Background: this piece turns the horn of a small aircraft servo and sets the position sensor. Heights start at its resting face, on the gear below.
- Driving pinion: 9 teeth, module 0.25, 25 degrees, shift +0.4, 4.0 mm away, covering z = 0 to 2.8. Reduction 23 to 9.
- Sensor shaft from below: 1.0 mm, tip at z = 3.4, flat 0.25 deep over its top 2 mm, facing away from the pinion at mid-travel. It must follow without play and take no axial push.
- Housing: ceiling at z = 3.1; bore 3.88 mm from there to z = 5.05.
- Stops: a track in the ceiling, z = 3.1 to 4.15, 3.2 mm radius, 210 degrees long, its middle directly away from the pinion; travel must be 90 degrees each way.
- Horn above the housing: 3.8 mm spline, 20 teeth, 1.4 mm self-tapping screw; tip no higher than z = 9.
- Loads: 84 N mm at stall, 8.4 N sideways at the horn, 20 N down.
- Quantity: 100,000 a year.

At stall the teeth carry 84 / 2.875 = 29 N and the stop lug 34 N. I estimate about 100 MPa at the wheel's roots, beyond plain nylon but just under the damp yield of a 30% glass-filled grade, so I mould it in that.

The wheel has 23 teeth and a 2.8 mm face. A collar 0.1 mm higher takes the upward thrust and leaves 0.2 of end play. The lug spans 30 degrees, which in a 210 degree track gives the 180 asked for. It overlaps the shoulders by 0.75 mm.

A 3.85 mm journal runs in the housing, and the spline above it ends at z = 7.7. The horn screw's hole is 1.2 mm wide and 3.4 deep.

The sensor's pocket is round at its mouth and flat-sided above. Two small crush ribs on the flat take out the play. It ends 0.2 mm above the shaft's tip, so a push goes to the gear below.

The model, in CadQuery:

```python
"""Output gear. Origin: the wheel's underside."""

import math
import cadquery as cq

DECK_Z = 14.9
WELL_H = 2.3
PIN_LEAD_IN = 0.15
BOSS_TOP = 8.35
STAGES = [(0.15, 9, 39, 0.6, 22.5, 0.4), (0.2, 9, 31, 0.6, 25, 0.3), (0.2, 10, 30, 1.0, 25, 0.25), (0.25, 9, 23, 1.8, 25, 0.25), (0.25, 9, 23, 2.8, 25, 0.4)]
PINION_ADDENDUM, WHEEL_ADDENDUM, ROOT_ROUND = 0.9, 1.1, 0.4  # in modules
BACKLASH = 0.02
TIP_ROOM = 0.04
END_PLAY, WHEEL_GAP, LAND_H, FLOOR_GAP = 0.2, 0.35, 0.1, 0.2
LEVELS = [FLOOR_GAP - WELL_H + sum(s[3] + WHEEL_GAP for s in STAGES[:k]) for k in range(5)]  # each wheel's underside
OUTPUT_GATE_X = -1.6
OUTPUT_DIMPLE_D = 0.9
DIMPLE_H = [0.3, 0.3, 0.5, 0.5, 0.5]  # wheel by wheel; they keep the gates' stubs clear of what turns below
SPLINE_D, SPLINE_ROOT_D, SPLINE_CHAMFER, SHAFT_TIP = 3.8, 3.55, 0.35, 25.9
SPLINE_TEETH, FLUTE_R = 20, 0.25
SPLINE_DISH_D, SPLINE_DISH_H = 2.7, 0.08
HORN_HOLE_D, HORN_HOLE_H = 1.2, 3.4  # pilot of the 1.4 self-tapping horn screw
JOURNAL_D = 3.85
COLLAR_D = 5.0
LUG_ANGLE = 30
LUG_R = 3.05
LUG_H = 1.05
KEY_PLAY, KEY_RIB_R, KEY_RIB_PITCH, KEY_GRIP = 0.02, 0.1, 0.44, 0.04  # two crush ribs on the pocket's flat take out its play
POT_SHAFT_D = 1.0
POT_SHAFT_TOP = 6.7
POT_FLAT = 0.25
POT_FLAT_L = 2.0


def level(z):
    return cq.Workplane("XY", origin=(0, 0, z))


def polar(r, degrees):
    return r * math.cos(math.radians(degrees)), r * math.sin(math.radians(degrees))


def gear_radii(stage):
    """Root and tip radius of a stage's wheel."""
    module, _, teeth, _, _, shift = STAGES[stage]
    middle = teeth / 2 - shift
    return module * (middle - PINION_ADDENDUM) - TIP_ROOM, module * (middle + WHEEL_ADDENDUM)


def gear_outline(module, teeth, pressure_angle, shift, root_r, tip_r, first_tooth):
    """Involute teeth with round roots; one tooth points along the angle first_tooth."""
    alpha = math.radians(pressure_angle)
    base_r, foot_r = module * teeth / 2 * math.cos(alpha), root_r + ROOT_ROUND * module
    start_r = base_r if base_r > foot_r + 0.1 * module else foot_r

    def half_tooth(r):
        roll = math.acos(base_r / max(r, base_r))
        return math.degrees((math.pi / 2 + 2 * shift * math.tan(alpha) - BACKLASH / module / 2) / teeth + math.tan(alpha) - alpha - math.tan(roll) + roll)

    step = 360 / teeth
    flank = [start_r + (tip_r - start_r) * share for share in (0, 0.15, 0.35, 0.65, 1)]
    outline = cq.Workplane("XY").moveTo(*polar(foot_r, first_tooth - half_tooth(foot_r)))
    for k in range(teeth):
        middle = first_tooth + k * step
        up, down = [[polar(r, middle + side * half_tooth(r)) for r in flank] for side in (-1, 1)]
        if start_r > foot_r:
            outline = outline.lineTo(*up[0])
        outline = (
            outline.threePointArc(up[1], up[2])
            .threePointArc(up[3], up[4])
            .threePointArc(polar(tip_r, middle), down[4])
            .threePointArc(down[3], down[2])
            .threePointArc(down[1], down[0])
        )
        if start_r > foot_r:
            outline = outline.lineTo(*polar(foot_r, middle + half_tooth(foot_r)))
        outline = outline.threePointArc(polar(root_r, middle + step / 2), polar(foot_r, middle + step - half_tooth(foot_r)))
    return outline.close()


def wheel_outline(stage, toward):
    """A gap faces its pinion."""
    module, _, teeth, _, angle, shift = STAGES[stage]
    return gear_outline(module, teeth, angle, -shift, *gear_radii(stage), toward + 180 / teeth)


def end_chamfer(r, z, size):
    """What a chamfer takes off teeth of tip radius r, whose ends look up at z."""
    return (
        cq.Workplane("XZ")
        .polyline([(r - size, z), (r + size, z - 2 * size), (r + size, z)])
        .close()
        .revolve(360, (0, 0, 0), (0, 1, 0))
    )


def bore(d, depth, chamfer_size):
    """A cored hole from z = 0 upward, with a lead-in at its mouth."""
    return (
        cq.Workplane("XZ")
        .polyline([(0, 0), (d / 2 + chamfer_size, 0), (d / 2, chamfer_size), (d / 2, depth), (0, depth)])
        .close()
        .revolve(360, (0, 0, 0), (0, 1, 0))
    )


face, journal_top, tip = STAGES[4][3], BOSS_TOP - LEVELS[4], SHAFT_TIP - DECK_Z - LEVELS[4]

# spline for the horn, with its lead-in
flutes = (
    level(journal_top)
    .polarArray(SPLINE_ROOT_D / 2 + FLUTE_R, 0, 360, SPLINE_TEETH)
    .circle(FLUTE_R)
    .extrude(tip - journal_top)
)
spline = (
    level(journal_top)
    .circle(SPLINE_D / 2)
    .extrude(tip - journal_top)
    .cut(flutes)
    .cut(end_chamfer(SPLINE_D / 2, tip, SPLINE_CHAMFER))
)

# journal, wheel, thrust collar, stop lug and the gate's dimple
lug = (
    level(face)
    .lineTo(*polar(LUG_R, -LUG_ANGLE / 2))
    .threePointArc((LUG_R, 0), polar(LUG_R, LUG_ANGLE / 2))
    .close()
    .extrude(LUG_H)
)
body = (
    spline
    .union(level(0).circle(JOURNAL_D / 2).extrude(journal_top))
    .union(wheel_outline(4, 180).extrude(face))
    .union(level(0).circle(COLLAR_D / 2).extrude(face + LAND_H))
    .union(lug)
    .cut(level(0).center(OUTPUT_GATE_X, 0).circle(OUTPUT_DIMPLE_D / 2).extrude(DIMPLE_H[4]))
    .cut(level(tip).circle(SPLINE_DISH_D / 2).extrude(-SPLINE_DISH_H))
    .cut(bore(HORN_HOLE_D, HORN_HOLE_H, PIN_LEAD_IN).rotate((0, 0, 0), (1, 0, 0), 180).translate((0, 0, tip)))
)

# the pocket on the potentiometer's shaft: round at its mouth, keyed above, and deep enough that a push on the horn goes to the gear below
pocket_r, shaft_top = (POT_SHAFT_D + KEY_PLAY) / 2, POT_SHAFT_TOP - LEVELS[4]
flat_x, key_z = POT_SHAFT_D / 2 - POT_FLAT, shaft_top - POT_FLAT_L + END_PLAY
flat = level(key_z).center(flat_x + KEY_PLAY + POT_SHAFT_D / 2, 0).rect(POT_SHAFT_D, POT_SHAFT_D).extrude(POT_FLAT_L)
ribs = (
    level(key_z)
    .center(flat_x - KEY_GRIP + KEY_RIB_R, 0)
    .pushPoints([(0, -KEY_RIB_PITCH / 2), (0, KEY_RIB_PITCH / 2)])
    .circle(KEY_RIB_R)
    .extrude(POT_FLAT_L)
)
key = level(key_z).circle(pocket_r).extrude(POT_FLAT_L).cut(flat).cut(ribs)
cone = cq.Solid.makeCone(pocket_r, flat_x - 2 * KEY_GRIP, POT_FLAT, pnt=cq.Vector(0, 0, key_z))

result = body.cut(bore(2 * pocket_r, key_z, PIN_LEAD_IN)).cut(key).cut(cone)
```
